Outboard half of a glass-climbing robot's right track case, also housing its reducer. 60,000 yearly.

Datum midway between wheel axes: x rearward, y off the glass, z outboard from the belt's middle; mm.

- Belt: 16 wide, radius 22 round x ±26.25, open toward the glass.
- Inner half, at z 0: 3.2 holes at (±50.2, 16.7), (0, 29.2); the outer two have locating recesses, 4.44 x 1.4 deep, the front one a slot 0.6 longer in x.
- Bushes from z 10: 10 x 6 at x -26.25; 8 x 4 at x 26.25.
- Gears: radius 11.3 at x -26.25; 12.6 at (-39.9, 5.5), on a 3 pin from z 11.5.
- Worm axis: y 21, z 26. Bearing 7 x 3 from x -48.4 forward; thrust 20 N, both ways.
- Lid, at z 26: 2.5 holes at (-57.4, 5.5), (-33, 30.4), (-10.8, -4.1). Its motor flange, 27.7 across round the worm axis, from x -12.6 rearward, ends the case, which holds 1.5 g of grease.
- Chassis: foam round an opening x ±50.25, z ±10.3, pressed to y -13.5. Upright screws, z 5.5: x -57, seat y -7; x 58, seat y -12.

Suction 2.6 kPa; track load 33 N.

One moulding carries the output bush, the gear pin and half of the worm's bearing, so the spur gears' centres come from one tool and not from a stack of parts. PC-ABS is tough and shrinks little, which suits such seats.

The belt's hood and the gear case share a 1.8 mm wall. The idler's bush seat and the pin's hole are blind, so no air leaks through them into the chamber. The gear rooms have radii of 11.6 and 13.2 mm at their floor, 0.3 and 0.6 mm clear of the teeth. Two shoulders hold the bearing's outer ring against thrust either way.

A web, 1.6 mm thick at its top and 1.8 mm at the floor, closes the rear end of the worm's tunnel, at x -12.8. Without it, the lid's round flange would leave the tunnel's corners next to the hood bare, up to 6 mm high and about 26 mm² in all, where grease gets out and dirt in. The web has a half-round notch of radius 12.5 mm about the worm axis, through which the worm drops in. The flange, of radius 13.85 mm, overlaps the web by 1.35 mm all round the notch, with a gap of under 0.2 mm between them. The notch stops at the tunnel's side walls, which run on whole to the flange.

Round two of the joint's screws stand 4.4 mm spigots, which line up the bushes of both halves. A foot spreads about 3 mm beyond the opening and presses the foam.

The tool opens along z, with drafted walls. The two upright mounting holes lie across that, so each needs a side pin.

The model, in FreeCAD:

```python
"""Right outer shell."""

import math
import FreeCAD as App
import Part
from FreeCAD import Vector

DRAFT = 1
LEAST_DRAFT = 0.6
BOSS = 6
PILOT = 2.3
CLEAR = 3.2
SMALL_BOSS = 4.6
SMALL_PILOT = 1.75
BELT_R = 22
BELT_PITCH, BELT_TEETH, WHEEL_TEETH = 5, 45, 24
WHEELBASE = (BELT_TEETH - WHEEL_TEETH) * BELT_PITCH / 2
DRIVE, IDLER = (-WHEELBASE / 2, 0), (WHEELBASE / 2, 0)
HOOD_R, SHELL_IN, SHELL_WALL, SHELL_FOOT, FOOT_OUT = 24, 10, 1.8, -13.5, 3.3
SHELL_OUT, HOOD_END = SHELL_IN + SHELL_WALL, WHEELBASE / 2 + HOOD_R
EAR_R = 29.2
EAR_ANGLE = 35
SPIGOT = 4.4
SPIGOT_L = 1.2
MOUNT_Z, FRONT_MOUNT, REAR_MOUNT, FRONT_SEAT, REAR_SEAT = 5.5, -57, 58, 15, 10
LUG = 3.2
SMALL_BUSH, LARGE_BUSH = (4, 8, 4), (6, 10, 6)  # sintered bushes: bore (H7 when pressed), outside and length
WORM_BEARING = (3, 7, 3)  # ball bearing 683, which takes the worm's thrust both ways
SPUR_M = 0.7
GEAR_TEETH = 31
PINION_TEETH = 11
WORM_M = 0.6
WORM_WHEEL_TEETH = 40
WORM_D = 7
SPUR_CENTRES, CLUSTER_RISE = SPUR_M * (GEAR_TEETH + PINION_TEETH) / 2, 5.5
CLUSTER_ANGLE = 180 - math.degrees(math.asin(CLUSTER_RISE / SPUR_CENTRES))
CLUSTER = (DRIVE[0] + SPUR_CENTRES * math.cos(math.radians(CLUSTER_ANGLE)), CLUSTER_RISE)
WORM_Y = CLUSTER_RISE + (WORM_M * WORM_WHEEL_TEETH + WORM_D) / 2
WORM_SHOULDER = 35.4
PINION_Z = 15.5
CASE_SPLIT = 26
GEAR_ROOM, CLUSTER_ROOM, CASE_WALL, CLUSTER_PIN = 11.6, 13.2, 1.7, (3, 11.5, 20)  # the pin's diameter, foot and length
TUNNEL_FRONT = -53.1
TUNNEL_WALL = 5.7
TUNNEL_LOW = 8
TUNNEL_HALF = 6.8
MOTOR_FACE, MOTOR_FLANGE, WORM_START = -10.5, 2.1, -13
BEARING_AT, BEARING_LIP = WORM_START - WORM_SHOULDER, 5.6  # its face toward the motor, and the bore of the shoulders
LID_SCREWS = [(-57.4, 5.5), (-33, 30.4), (-10.8, -4.1)]


def polar(r, angle, about=(0, 0)):
    return about[0] + r * math.cos(math.radians(angle)), about[1] + r * math.sin(math.radians(angle))


def rect(x0, x1, y0, y1):
    return [(x0, y0, 0), (x1, y0, 0), (x1, y1, 0), (x0, y1, 0)]


def link(a, b, wide):
    """The corners of a bar from a to b."""
    a, b, r = Vector(*a), Vector(*b), wide / 2
    way = (b - a).normalize() * r
    across = Vector(-way.y, way.x, 0)
    return [(p.x, p.y, r) for p in (a - way - across, b + way - across, b + way + across, a - way + across)]


def outline(corners, inset=0, z=0):
    """A closed outline through corners (x, y, radius), drawn in by inset."""
    points = [Vector(x, y, z) for x, y, _ in corners]
    sense = math.copysign(1, sum(a.cross(b).z for a, b in zip(points, points[1:] + points[:1])))
    bends = []
    for k, (corner, (_, _, r)) in enumerate(zip(points, corners)):
        come = (corner - points[k - 1]).normalize()
        go = (points[(k + 1) % len(points)] - corner).normalize()
        point = corner + Vector(-come.y - go.y, come.x + go.x, 0) * (sense * inset / (1 + come.dot(go)))
        turn = math.atan2(come.cross(go).z, come.dot(go))
        r = max(r - inset * sense * math.copysign(1, turn), 0.2) if r else 0
        reach = r * math.tan(abs(turn) / 2)
        middle = point + (go - come).normalize() * (r / math.cos(turn / 2) - r)
        bends.append((point - come * reach, middle, point + go * reach, r))
    edges = []
    for (start, middle, end, r), following in zip(bends, bends[1:] + bends[:1]):
        if r:
            edges.append(Part.Arc(start, middle, end).toShape())
        if (following[0] - end).Length > 1e-6:
            edges.append(Part.LineSegment(end, following[0]).toShape())
    return Part.Wire(edges)


def lean(height, draft):
    return abs(height) * math.tan(math.radians(draft))


def Prism(corners, z0, z1, draft=DRAFT, inset=0):
    """An outline extruded from z0 to z1. It narrows toward z1 by the draft."""
    foot = outline(corners, inset, z0)
    if draft:
        return Part.makeLoft([foot, outline(corners, inset + lean(z1 - z0, draft), z1)], True, True)
    return Part.Face(foot).extrude(Vector(0, 0, z1 - z0))


def Post(d, z0, z1, draft=LEAST_DRAFT, at=(0, 0)):
    """A boss, pin or cored hole from its root z0 to its tip z1, where it is d across."""
    root, way = Vector(at[0], at[1], z0), Vector(0, 0, math.copysign(1, z1 - z0))
    if draft:
        return Part.makeCone(d / 2 + lean(z1 - z0, draft), d / 2, abs(z1 - z0), root, way)
    return Part.makeCylinder(d / 2, abs(z1 - z0), root, way)


def Turned(profile):
    """A profile of (r, z) revolved about z."""
    points = [Vector(r, 0, z) for r, z in profile]
    section = Part.Face(Part.makePolygon(points + points[:1]))
    return section.revolve(Vector(0, 0, 0), Vector(0, 0, 1), 360)


def level(shape, z):
    """The edges that lie flat at a height."""
    return [edge for edge in shape.Edges if all(abs(v.Z - z) < 0.001 for v in edge.Vertexes)]


def pocket(tool, floor, r):
    """A hollow whose walls meet its floor in a fillet."""
    return tool.makeFillet(r, level(tool, floor))


def bore(d, z0, z1, at=(0, 0)):
    """A hole without draft: a seat, or the hole of a straight core pin."""
    return Post(d, z0, z1, 0, at)


def cored(d, z0, z1, at=(0, 0)):
    """A drafted hole from its mouth z0 to z1, d across a little way in: a screw's pilot."""
    return Post(d + 0.08 - 2 * lean(z1 - z0, LEAST_DRAFT), z0, z1, at=at)


HOOD = [(-HOOD_END, SHELL_FOOT - 3, 0), (HOOD_END, SHELL_FOOT - 3, 0), (HOOD_END, HOOD_R, HOOD_R), (-HOOD_END, HOOD_R, HOOD_R)]
SHELL_EARS = [(IDLER, EAR_ANGLE), ((0, 0), 90), (DRIVE, 180 - EAR_ANGLE)]
SHELL_SCREWS = [polar(EAR_R, angle, about) for about, angle in SHELL_EARS]
SPIGOTS = SHELL_SCREWS[::2]
CHAMBERS = [(DRIVE, GEAR_ROOM), (CLUSTER, CLUSTER_ROOM)]
TUNNEL_END, END_WEB, END_NOTCH_R = MOTOR_FACE - MOTOR_FLANGE - 0.2, 1.5, 12.5  # the lid's flange, of radius 13.85, covers the notch
TUNNEL = rect(TUNNEL_FRONT, TUNNEL_END, TUNNEL_LOW, WORM_Y + TUNNEL_HALF)


def case_outline(z0, z1):
    """The outside of the gear case's two round chambers."""
    return [Post(2 * (r + CASE_WALL), z0, z1, DRAFT, at) for at, r in CHAMBERS]


def worm_axis(x):
    """A place on the worm's axis, with z toward the front."""
    return App.Placement(Vector(x, WORM_Y, CASE_SPLIT), App.Rotation(Vector(0, 1, 0), -90)).toMatrix()


LID_TIES = [(LID_SCREWS[0], CLUSTER), (LID_SCREWS[1], (LID_SCREWS[1][0], WORM_Y)), (LID_SCREWS[2], DRIVE)]
TUNNEL_ROOM = rect(TUNNEL_FRONT + TUNNEL_WALL, MOTOR_FACE + 1, TUNNEL_LOW + CASE_WALL, WORM_Y + TUNNEL_HALF - CASE_WALL)


def mount_pins():
    """The two upright holes by which a track module is screwed to the chassis."""
    low, up = SHELL_FOOT - 10, Vector(0, 1, 0)
    return [Part.makeCylinder(CLEAR / 2, FRONT_SEAT + LUG + 0.2 - BELT_R - low, Vector(FRONT_MOUNT, low, MOUNT_Z), up),
            Part.makeCylinder(PILOT / 2, REAR_SEAT + 8.3 - BELT_R - low, Vector(REAR_MOUNT, low, MOUNT_Z), up)]


seat, front_seat, rear_seat = SHELL_IN + SMALL_BUSH[2], FRONT_SEAT - BELT_R, REAR_SEAT - BELT_R
foot = rect(-HOOD_END - FOOT_OUT, HOOD_END + FOOT_OUT, SHELL_FOOT, SHELL_FOOT + 2)

hood = []
for end in (0, SHELL_OUT):
    hood.append(Prism(HOOD, SHELL_IN, end, LEAST_DRAFT, -SHELL_WALL - 0.2))
    for about, angle in SHELL_EARS:
        hood.append(Prism(link(polar(HOOD_R, angle, about), polar(EAR_R, angle, about), BOSS), SHELL_IN, end, LEAST_DRAFT))
shell = hood[0].multiFuse(hood[1:]).removeSplitter()
shell = shell.cut(Prism(rect(-60, 60, SHELL_FOOT - 9, SHELL_FOOT + 1), 0, SHELL_OUT, 0))
shell = shell.fuse([Prism(foot, SHELL_IN, end, LEAST_DRAFT) for end in (0, SHELL_IN + FOOT_OUT)]).removeSplitter()
shell = shell.cut(pocket(Prism(HOOD, 0, SHELL_IN, LEAST_DRAFT, -0.1), SHELL_IN, SHELL_WALL / 2))

case = case_outline(SHELL_IN, CASE_SPLIT)
case.append(Prism(TUNNEL, CASE_SPLIT, SHELL_IN, -LEAST_DRAFT))
for at, toward in LID_TIES:
    case.append(Prism(link(at, toward, SMALL_BOSS), CASE_SPLIT, SHELL_IN, -LEAST_DRAFT))
shell = shell.fuse(case).removeSplitter()
for at, r in CHAMBERS:
    shell = shell.cut(pocket(Post(2 * r, CASE_SPLIT, SHELL_OUT, DRAFT, at), SHELL_OUT, SHELL_WALL / 2))
shell = shell.cut(pocket(Prism(TUNNEL_ROOM, CASE_SPLIT, SHELL_OUT, LEAST_DRAFT), SHELL_OUT, SHELL_WALL / 2))

# a web closes the tunnel's end round the lid's flange; its edges are sunk in the walls and the floor
end_web = rect(TUNNEL_END - 0.05 - END_WEB, TUNNEL_END - 0.05, TUNNEL_LOW + CASE_WALL / 2, WORM_Y + TUNNEL_HALF - CASE_WALL / 2)
end_notch = Post(2 * END_NOTCH_R, -1, END_WEB + 1, 0).transformed(worm_axis(TUNNEL_END))
shell = shell.fuse(Prism(end_web, CASE_SPLIT, SHELL_IN + 1, -LEAST_DRAFT).cut(end_notch)).removeSplitter()

shell = shell.fuse(Post(LARGE_BUSH[1] + 3.4, SHELL_OUT, SHELL_IN + LARGE_BUSH[2], at=DRIVE)).removeSplitter()
shell = shell.cut(Post(LARGE_BUSH[1] - 0.08, SHELL_IN, SHELL_IN + LARGE_BUSH[2], at=DRIVE))

shell = shell.fuse(Post(SMALL_BUSH[1] + 3.4, SHELL_OUT, seat + 2.2, at=IDLER)).removeSplitter()
shell = shell.cut(Post(SMALL_BUSH[1] - 0.06, SHELL_IN, seat, at=IDLER))
shell = shell.cut(bore(SMALL_BUSH[0] + 1.5, seat, seat + 0.6, IDLER))

shell = shell.fuse(Post(BOSS, SHELL_OUT, PINION_Z - 0.2, at=CLUSTER)).removeSplitter()
shell = shell.cut(bore(CLUSTER_PIN[0] - 0.02, PINION_Z, CLUSTER_PIN[1], CLUSTER))

# the bearing's outer ring lies between two shoulders
shell = shell.cut(bore(WORM_BEARING[1], 0, WORM_BEARING[2]).transformed(worm_axis(BEARING_AT)))
shell = shell.cut(bore(BEARING_LIP, -2, WORM_BEARING[2] + 0.5).transformed(worm_axis(BEARING_AT)))
for y0, y1 in ((WORM_Y - 2.4, WORM_Y + 2.4), (WORM_Y - 8.5, WORM_Y - 4.8)):  # core out the wall under it
    shell = shell.cut(Prism(rect(BEARING_AT - WORM_BEARING[2] + 0.05, BEARING_AT - 0.05, y0, y1), CASE_SPLIT, SHELL_OUT + 1, LEAST_DRAFT))

shell = shell.cut([cored(SMALL_PILOT, CASE_SPLIT, SHELL_OUT + 0.5, at) for at in LID_SCREWS])
shell = shell.cut([cored(PILOT, 0, SHELL_IN - 0.5, at) for at in SHELL_SCREWS])
spigot = Turned([(PILOT / 2 + 0.04, 0), (SPIGOT / 2, 0), (SPIGOT / 2, 0.3 - SPIGOT_L), (SPIGOT / 2 - 0.3, -SPIGOT_L), (PILOT / 2 + 0.06, -SPIGOT_L)])
shell = shell.fuse([spigot.translated(Vector(x, y, 0)) for x, y in SPIGOTS]).removeSplitter()

for lug in (
    Prism(rect(FRONT_MOUNT - 3.2, -HOOD_END - 1, front_seat - 0.05, front_seat + LUG + 0.05), SHELL_IN, MOUNT_Z - 3.2, LEAST_DRAFT),  # front lug
    Prism(rect(REAR_MOUNT - 3, REAR_MOUNT + 3, rear_seat - 0.05, rear_seat + 10), SHELL_IN, MOUNT_Z - 3, LEAST_DRAFT),  # rear boss and its web
    Prism(rect(HOOD_END + 1, REAR_MOUNT - 2, rear_seat + 1, rear_seat + 10), SHELL_IN, SHELL_IN - 2.4, LEAST_DRAFT),
):
    shell = shell.fuse(lug).removeSplitter()
shell = shell.cut(mount_pins())

result = shell.removeSplitter()
Part.show(result)
```
